Air drifts without a fan through a punched steel grille in the side of a spectrophotometer's sample module, and dust must be kept from the lenses and mirrors inside. The grille is a flat sheet, 369 mm long and 122 mm high; from its centre, a field of 4 mm square holes at 5.5 mm pitch reaches 175 mm to each end and 32 mm up and down, and the 5.5 mm heads of its screws stand on the inner face in two rows, 54 mm above and below. The filter belongs on that inner face, in a laboratory at 15 to 35 C, and 1,000 are needed a year.

All the air has to go through the filter and none round its edge. A single mat of open-cell foam, 367 x 82 mm and 3 mm thick, covers the whole field of holes and overlaps it by a little over 8 mm on every side. That border lies on plain metal, so it can be glued down without closing any holes.

At 82 mm high the mat ends 54 - 2.75 - 41 = 10.25 mm short of the screw heads, so it lies flat and the grille can be unscrewed with the filter on it. It stops 1 mm inside the grille's ends, and its corners have 6 mm radii. With no fan to push the air, a thin layer is preferred to a deep one. The mat is flat with a plain outline, so it is cut from sheet on a steel-rule die.

The model, in build123d:

```python
"""Vent filter: x runs along the grille, y up; the grille's centre is at (255.5, 106) and its inner face at z = 0."""

from build123d import *

VENT = (77, 434, 70, 142)


def outline(*corners):
    """A face from corners (x, y) or (x, y, radius)."""
    with BuildSketch(mode=Mode.PRIVATE) as sketch:
        Polygon(*[c[:2] for c in corners], align=None)
        for x, y, r in (c for c in corners if c[2:] and c[2]):
            fillet(sketch.vertices().sort_by_distance((x, y, 0))[0], r)
    return sketch.face()


def oblong(x0, x1, y0, y1, r=0, inset=0):
    x0, x1, y0, y1, r = x0 + inset, x1 - inset, y0 + inset, y1 - inset, r and max(r - inset, 0.8)
    return outline((x0, y0, r), (x1, y0, r), (x1, y1, r), (x0, y1, r))


def prism(face, z0, z1, taper=0, mode=Mode.ADD):
    """The face, drawn from z0 to z1 and narrowing by the taper."""
    face = face if (face.normal_at().Z > 0) == (z1 > z0) else -face
    return extrude(Pos(0, 0, z0) * face, abs(z1 - z0), taper=taper, mode=mode)


with BuildPart() as mat:
    prism(oblong(*VENT, 1, -5), 0, 3)

result = mat.part
```
